A toy car's propeller guard is a tall flat ring, held at its foot. This part steadies its top from the motor pylon behind it. Zero is the middle of the pylon's top face; distances run forward and up, on the car's centre plane.

1. Pylon top: 2.5 mm thick, with a slot 2.42 mm wide and 4.92 mm long at zero. The top face is 20 mm long.
2. Ring: 2.5 mm thick, with its middle 21.5 mm forward. Its top has a notch 2.42 mm wide, open upward, with its floor at height 34 mm. Under the notch the ring's wood reaches down to 28.5 mm.
3. Propeller: 80 mm across, turning just ahead of the ring, with its axis 13.5 mm below zero. Keep 3 mm clear.
4. Nothing above 56 mm.
5. It must hold the ring's top both forward and back, under a child's handling, and go on from above in one push.

Dry rooms; 20,000 a year. The plywood is sorted by thickness: the sizes above are for sheets within 0.05 mm of 2.5 mm, and every other grade has its slots cut to suit.

Both joints close downward, so one flat upright piece can enter them in a single push. It is laser-cut from 2.5 mm plywood of the same grade, 2.45 to 2.55 mm thick, which the 2.42 mm slots grip by 0.03 to 0.13 mm.

At the rear a tab, 5 mm long and 2.5 mm deep, fills the pylon's slot, and a 9 mm foot bears on the top face. At the front a slot, 2.42 mm wide, drops over the ring. Its floor is at 34 mm, so it meets the floor of the ring's notch. Wood on both sides of the slot holds the ring forward and back. The nose in front is 2.6 mm thick and ends at 31 mm. The propeller's top is at 26.5 mm, so 4.5 mm stay clear.

Between the joints the piece is an arch with two curved edges, which rises from the foot and reaches the ring from above. Over the slot at least 3.8 mm of wood remains. The top is at 40 mm.

The part in build123d (millimetres):

```python
"""Brace. x runs rearward from the middle of the pylon, so the ring lies at x = -21.5; y runs up from the top of the cap, which is the pylon's top face."""

from build123d import *

PLY = 2.5  # three-ply basswood, as sold for models
GRIP = 0.08  # every slot is drawn this much smaller than the tab that it holds
SLOT = PLY - GRIP
LEAD_IN = 0.4  # on the corners of tabs and the mouths of notches
TYRE_SEAT_D = 22.2  # root of the wheel's groove: it stretches the 21 x 2.5 O-ring by 6%
TYRE_CORD = 2.4  # the tyre is drawn stretched, which thins its cord
AXLE_Z = TYRE_SEAT_D / 2 + TYRE_CORD
AXLE_DROP = 4.5  # from the middle of the deck to the axle
DECK_Z = AXLE_Z + AXLE_DROP
DECK_TOP = DECK_Z + PLY / 2
PROP_HEIGHT = 51  # above the deck
PROP_Z = DECK_TOP + PROP_HEIGHT
RING_FRONT = 10.5
RING_Y = RING_FRONT + PLY / 2
RING_NOTCH = 47.5  # floor of the notch for the brace
PLATE_FRONT = 26
PLATE_PITCH = 12
PYLON_Y = PLATE_FRONT + (PLY + PLATE_PITCH) / 2
PLATE_H = 62
CAP_TOP = DECK_TOP + PLATE_H + PLY
BRACE_FOOT = 9
BRACE_TAB = 5
BRACE_H = 40
BRACE_NOSE = 2.6  # stands out in front of the ring
BRACE_NOSE_H = 31  # lower end of the nose
BRACE_NOSE_CUT = 1.7
BRACE_BACK = (-7, 29)  # a point on the outer arc
BRACE_BELLY = (-11.5, 21.5)  # a point on the inner arc
BRACE_HEEL_H = 29.5  # where the inner arc meets the ring


def tab(width, length):
    """A tab that stands on the x axis and points to +y, with a lead-in on both corners."""
    with BuildSketch() as sketch:
        Rectangle(width, length, align=(Align.CENTER, Align.MIN))
        chamfer(sketch.vertices().group_by(Axis.Y)[-1], LEAD_IN)
    return sketch.sketch


ring = RING_Y - PYLON_Y
nose, heel = ring - PLY / 2 - BRACE_NOSE, ring + PLY / 2 + LEAD_IN
floor = PROP_Z + RING_NOTCH - CAP_TOP
with BuildPart() as brace:
    with BuildSketch():
        with BuildLine():
            Line((-BRACE_FOOT / 2, 0), (BRACE_FOOT / 2, 0))
            ThreePointArc((BRACE_FOOT / 2, 0), BRACE_BACK, (nose + LEAD_IN, BRACE_H))
            Polyline(
                (nose + LEAD_IN, BRACE_H),
                (nose, BRACE_NOSE_H + BRACE_NOSE_CUT),
                (nose + BRACE_NOSE_CUT, BRACE_NOSE_H),
                (ring - SLOT / 2, BRACE_NOSE_H),
                (ring - SLOT / 2, floor),  # halving slot for the ring
                (ring + SLOT / 2, floor),
                (ring + SLOT / 2, BRACE_HEEL_H + LEAD_IN),
                (heel, BRACE_HEEL_H),
            )
            ThreePointArc((heel, BRACE_HEEL_H), BRACE_BELLY, (-BRACE_FOOT / 2, 0))
        make_face()
        add(tab(BRACE_TAB, PLY), rotation=180)
    extrude(amount=PLY / 2, both=True)

result = brace.part
```
